Wanted: the pivot between a moulded nylon crank and a steel connecting bar in the height adjustment of a mower's deck.

- The crank is 14 mm wide and the bar 3 mm thick. They lie side by side, and both have 8.1 mm holes.
- They turn against each other through some 40° whenever the cutting height changes, a few times a day, and must not be squeezed together.
- A jam puts 470 N across the joint.
- It has to go in from one side and come out again for service, with hand tools.
- It sits under the machine in wet clippings and fertiliser, and gets no grease.
- Each mower has two; 10,000 are needed a year.

A headed pin with a clip meets all of this: it goes in from one side, and the clip levers off. At 10,000 a year it is cold-headed from 304 wire, with the groove rolled in, so no bar is turned to chips. Stainless steel needs no plating, which would wear off in the holes.

The shank is 7.96 mm, which leaves 0.14 mm of play in the holes. The head is 12 mm across and 2 mm thick. From head to groove there are 17.5 mm for 17 mm of parts, so the joint keeps 0.5 mm of end play and turns freely.

The groove is 7 mm across and 1 mm wide, for a standard 7 mm retaining clip. Another 2 mm of pin beyond it backs the clip, and its end is chamfered to find the holes.

Shear in the jam is 470/49.8 = 9 MPa, so the holes' size sets the diameter, not strength.

The model, in OpenSCAD:

```openscad
// Tie pin.

$fn = 96;

CRANK_X = 7;
TIE_T = 3;
TIE_GRIP = 2 * CRANK_X + TIE_T + 0.5;

// A profile of (r, z) revolved about z.
module spun(profile) {
    rotate_extrude() polygon(profile);
}

module shaft(profile) {
    spun(concat([[0, profile[0][1]]], profile, [[0, profile[len(profile) - 1][1]]]));
}

function link_pin(grip) = [
    [6, -2], [6, 0], [3.98, 0], [3.98, grip], [3.5, grip], [3.5, grip + 1],
    [3.98, grip + 1], [3.98, grip + 2.5], [3.5, grip + 3]
];

shaft(link_pin(TIE_GRIP));
```
